- Passes the torque of a steel drive shaft into the epoxy rotor of a 24 kV switch. It sits in the rotor's end, flush with the end face.
- The shaft is 20 mm with two flats 14 mm apart, and reaches 25 mm into the rotor. Shaft and rotor must not turn against each other, as the contacts' position depends on it.
- The rotor is 44 mm in diameter. Over its last 12 mm it has two flats, 36 mm apart. A window for the first pair of blades starts 47.6 mm from the end.
- Worst torque: 100 N m, when buffers brake the rotor at the end of a stroke. It acts in both directions, over 1,000 operations.
- Dry SF6 in a sealed tank; no access after assembly.
- Yearly need: 3,600.

If the shaft's flats bore on the epoxy itself, 100 N m would press it with 3 × 100,000 / (2 × 25 × 7.14²) ≈ 118 MPa at the flats' edges. A steel socket takes that pressure and hands the torque on over a larger shape.

The outside is a plain hexagon, 27 mm across flats and 26 mm long. Its six sides, 15.6 mm wide, press on the resin with 2 × 100,000 / (15.6² × 26) ≈ 32 MPa at the corners, which cast epoxy bears in compression. Across corners it measures 31.2 mm, so it stays inside the rotor's 36 mm flats.

Bright hexagon bar comes in this size, so the piece is only sawn, drilled and broached, and no outside face is machined. C45 is strong enough for the 118 MPa at the shaft's flats.

The bore is broached 0.03 mm under the shaft's size. The shaft is pressed in, and no play builds up when the torque reverses.

The model, in CadQuery:

```python
"""Rotor socket. Cast into the rotor, it takes the shaft's flats: 100 N m put 32 MPa on the resin round it."""

import math

import cadquery as cq

ROTOR_SOCKET, SHAFT_FLATS = (27, 26), 14
HUB_D = 20


def double_d(d, flats, length):
    return (
        cq.Workplane("XY")
        .circle(d / 2)
        .extrude(length)
        .intersect(cq.Workplane("XY").rect(d, flats).extrude(length))
    )


across, long = ROTOR_SOCKET
socket = (
    cq.Workplane("XY")
    .polygon(6, across / math.cos(math.pi / 6))
    .extrude(long)
    .cut(double_d(HUB_D - 0.03, SHAFT_FLATS - 0.03, long))
)

result = socket
```
